A toy quadcopter's battery goes in through its belly, and the camera hangs under the same hatch. This part closes the hatch. Datum: floor under the craft's centre, y aft, z up, mm.
- Hatch: 27.4 wide, y -34.8 to 32.2, in a floor from z 26.5 to 27.3.
- Hinge seats: 3.2 wide about an axis at y 29, z 28.85, from 14.3 to 16.5 either side of the middle, closed from above by the battery bay, whose side walls stand 13.1 to 13.9 either side of the middle, down to z 27.7, with a slot for each pin up to z 30.55.
- Cell: 25 x 44 x 9, 14 g, lies on the inside at z 27.4, pressed down by foam.
- Camera: 7 g, seats at z 22, two 1.7 screws at y -10 and 9.
- Free room inside for a catch: y -34.8 to -28.8, up to z 42.
- A child opens it with a finger, to at least 90 degrees, and it stays attached.
- No slides in the mould; 100,000 a year.

The door is one ABS moulding with hinge and catch built in, so it needs no separate spring or pin. Two 3 mm pins lie in the hinge seats and stay trapped once the bay is on.

The catch is a U-shaped spring, 15 mm wide and about 1.4 mm thick, that stands up into the free room. Folding it gives a long leg in a short space. Its barb reaches 0.8 mm over the hatch's edge. If only the outer leg bent, over 9.7 mm, the strain would be 1.5 x 1.4 x 0.8 / 9.7² = 1.8 %, which ABS stands only for occasional use, and this door opens for every charge. But the inner leg and the 2.9 mm bridge between the legs bend too and make the catch 2 + 3 x 2.9 / 9.7 = 2.9 times as soft, so the strain is about 1.8 / 2.9 = 0.6 %, which ABS stands every time. A tab 3 mm below the belly takes the finger.

The plate is only 0.9 mm thick, so two ribs underneath stiffen it against the foam. They are 4.5 mm deep where the camera seats on them, and their rear ends meet the belly at 100 degrees to stop the swing. Two 3.8 mm bosses take the camera's screws.

CAD program (CadQuery, mm):

```python
"""Battery door."""

import math
import cadquery as cq

SKIN = 0.8
WALL = 0.9
BELLY_Z = 26.5
FLOOR_Z, DOOR_Z = BELLY_Z + SKIN, BELLY_Z + WALL
PILOT = 1.35
BOSS_D = 3.8
BAY_X = 13
OPENING_X = 13.7
OPENING_FROM = -34.8
HINGE_Y, HINGE_D, HINGE_X, DOOR_OPEN = 29, 3, 16.4, 100
KNUCKLE = (2.4, 9)
HINGE_Z = FLOOR_Z + HINGE_D / 2 + 0.05
DOOR_RIB_X, DOOR_RIB_FROM, DOOR_RIB_T, LATCH_RIB = 11.4, -11.5, 1.1, 2.6
LATCH_W = 15
LATCH_T = 1.3
LATCH_TOP = 38.5
LATCH_LEAN = 0.8
LATCH_BARB = 0.8
LATCH_TAB = 3
LATCH_Y = (OPENING_FROM + 0.25 + LATCH_T / 2, -29.7)  # the outer and the inner leg
CAMERA_TOP = 22
CAMERA_SCREWS = [(0, -10), (0, 9)]


def lean(degrees, height):
    return abs(height) * math.tan(math.radians(degrees))


def post(spots, d, root, tip, draft=0.8):
    """Round posts, or holes, that are d across at the tip and widen toward the root."""
    wide = d / 2 + lean(draft, tip - root)
    up = cq.Vector(0, 0, 1 if tip > root else -1)
    return cq.Workplane().newObject(
        [cq.Solid.makeCone(wide, d / 2, abs(tip - root), cq.Vector(x, y, root), up) for x, y in spots]
    ).combine()


def pilot(spots, mouth, end, draft=0.8):
    """The core pins for tapping screws."""
    return post(spots, PILOT - 2 * lean(draft, end - mouth), mouth, end, draft)


def block(at, size, root, tip, draft=0.8):
    """A rib, pad or pocket that has this size at the tip and widens toward the root."""
    more = lean(draft, tip - root)
    foot = cq.Plane((at[0], at[1], root), (1, 0, 0), (0, 0, 1 if tip > root else -1))
    return (
        cq.Workplane(foot)
        .rect(size[0] + 2 * more, size[1] + 2 * more)
        .extrude(abs(tip - root), taper=draft)
    )


def mirrored(x, y):
    return [(x, y), (-x, y)]


def latch_room():
    """The hollow of the door's U-shaped latch, as (y, z)."""
    outer, inner = LATCH_Y
    return [
        (outer + LATCH_T / 2, BELLY_Z - LATCH_TAB - 1),
        (inner - LATCH_T / 2, BELLY_Z - LATCH_TAB - 1),
        (inner - LATCH_T / 2 - 0.6, LATCH_TOP - LATCH_T),
        (outer + LATCH_T / 2 + LATCH_LEAN, LATCH_TOP - LATCH_T),
    ]


outer, inner = LATCH_Y
front, rear, edge = OPENING_FROM + 0.25, HINGE_Y + HINGE_D / 2 + 0.1, OPENING_X - 0.2

back, face, catch = inner + LATCH_T / 2, outer - LATCH_T / 2, FLOOR_Z + 0.05
latch_sides = [
    (side * (LATCH_W / 2 - lean(1, z - FLOOR_Z)), z)
    for side, z in (
        (1, BELLY_Z - LATCH_TAB), (1, FLOOR_Z), (1, LATCH_TOP),
        (-1, LATCH_TOP), (-1, FLOOR_Z), (-1, BELLY_Z - LATCH_TAB),
    )
]
latch = (
    cq.Workplane("YZ")
    .polyline([
        (back, BELLY_Z),
        (back - 0.5, LATCH_TOP),
        (face + LATCH_LEAN, LATCH_TOP),
        (face + 0.25, catch + 2.6),
        (OPENING_FROM - LATCH_BARB, catch + 0.5),
        (OPENING_FROM - LATCH_BARB, catch + 0.15),
        (face - 0.05, catch),
        (face, BELLY_Z - LATCH_TAB),
        (outer + LATCH_T / 2 + 0.1, BELLY_Z - LATCH_TAB),
        (outer + LATCH_T / 2 + 0.1, BELLY_Z),
    ])
    .close()
    .extrude(LATCH_W, both=True)
    .cut(cq.Workplane("YZ").polyline(latch_room()).close().extrude(LATCH_W + 1, both=True))
    .intersect(cq.Workplane("XZ").polyline(latch_sides).close().extrude(-2 * OPENING_FROM, both=True))
)

# they seat the camera, and their ends meet the belly when the door is open
heel = cq.Vector(0, math.sin(math.radians(DOOR_OPEN)), math.cos(math.radians(DOOR_OPEN)))
belly = cq.Plane(cq.Vector(0, HINGE_Y, HINGE_Z) + heel * (BELLY_Z - HINGE_Z), (1, 0, 0), heel)
beyond = cq.Workplane(belly).rect(60, 60).extrude(20)
ribs = [
    block(at, (DOOR_RIB_T, HINGE_Y - DOOR_RIB_FROM), BELLY_Z, CAMERA_TOP).cut(beyond)
    for at in mirrored(DOOR_RIB_X, (DOOR_RIB_FROM + HINGE_Y) / 2)
]

door = (
    cq.Workplane("XY", origin=(0, (front + HINGE_Y - 2.5) / 2, BELLY_Z))
    .rect(2 * edge, HINGE_Y - 2.5 - front)
    .extrude(WALL)
    .edges("|Z")
    .fillet(0.9)
    .union(
        cq.Workplane("XY", origin=(0, rear - 3, BELLY_Z))
        .rect(2 * BAY_X - 0.6, 6)
        .extrude(WALL)
    )
    .cut(
        cq.Workplane("XY", origin=(0, (front + inner) / 2 - 1, BELLY_Z))
        .rect(LATCH_W + 2.4, inner - front + 2 - LATCH_T + 0.2)
        .extrude(WALL)
    )
)
for at in mirrored(BAY_X - 0.3 - KNUCKLE[0] / 2, rear - KNUCKLE[1] / 2):
    door = door.union(block(at, KNUCKLE, DOOR_Z, HINGE_Z + HINGE_D / 2 + 0.2, 0))
pin = (
    cq.Workplane("YZ", origin=(BAY_X - 1, HINGE_Y, HINGE_Z))
    .circle(HINGE_D / 2)
    .extrude(HINGE_X - BAY_X + 1)
)
door = door.union(pin).union(pin.mirror("YZ")).union(latch)
for at in mirrored(DOOR_RIB_X, outer / 2):  # the ribs run on, lower, to the latch
    door = door.union(block(at, (DOOR_RIB_T, -outer), BELLY_Z, BELLY_Z - LATCH_RIB))
door = door.union(post(CAMERA_SCREWS, BOSS_D, BELLY_Z, CAMERA_TOP, 1))
for rib in ribs:
    door = door.union(rib)
door = door.cut(pilot(CAMERA_SCREWS, CAMERA_TOP, BELLY_Z))

result = door
```
